- Shuts the unused outer end of a pipe tee at each tip of a drone's spraying boom.
- The tee end is a stock compression fitting for 12 mm tube. Datum: the stop inside it, where a tube would end.
- From the stop outward: a 12.2 mm seat, a ferrule that closes on a 12 mm diameter, and the nut's outer face at 23 mm.
- Pressure: 3 bar in use, 4 bar when the pump's bypass opens.
- It is taken out by hand to flush the boom, with the nut loosened.
- Farm chemicals.
- Quantity: 1,000 a year.

The fitting expects a tube, so the plug imitates one: a 12 mm round shank that the ferrule can seal and grip. It is solid, so the ferrule can't crush it. At 4 bar the liquid pushes with π/4 × 12² × 0.4 = 45 N, which the ferrule holds.

The shank is 23.5 mm long. It meets the stop while its head is still 0.5 mm off the tightened nut, and tightening moves the nut away from the head, so the head never hinders that. A 0.8 mm chamfer leads it through the ferrule.

The head, 14 mm across and 3 mm thick, lies too close to the nut for fingers to get behind it, so the nut draws the plug. Unscrewed by 0.5 mm, a third of a turn at its pitch of 1.5 mm, the nut meets the head, which is wider than the nut's 12.2 mm bore, and pushes it outward. To flush the boom, the nut is unscrewed all the way and pulled off by hand with the plug in it.

Acetal keeps its size when wet and gives a smooth sealing surface straight from the lathe. The plug is turned from bar and parted off behind the head.

The model, in CadQuery:

```python
"""Boom plug."""

import cadquery as cq

PIPE_D = 12
TEE_HALF = 31
PIPE_STOP = 8

PLUG_L, PLUG_HEAD = TEE_HALF - PIPE_STOP + 0.5, (14, 3)

r, head = PIPE_D / 2, PLUG_HEAD[0] / 2

result = (
    cq.Workplane("XZ")
    .polyline([
        (0, 0),
        (r - 0.8, 0),
        (r, 0.8),
        (r, PLUG_L),
        (head, PLUG_L),
        (head, PLUG_L + PLUG_HEAD[1] - 0.8),
        (head - 0.8, PLUG_L + PLUG_HEAD[1]),
        (0, PLUG_L + PLUG_HEAD[1]),
    ])
    .close()
    .revolve(360, (0, 0, 0), (0, 1, 0))
)
```
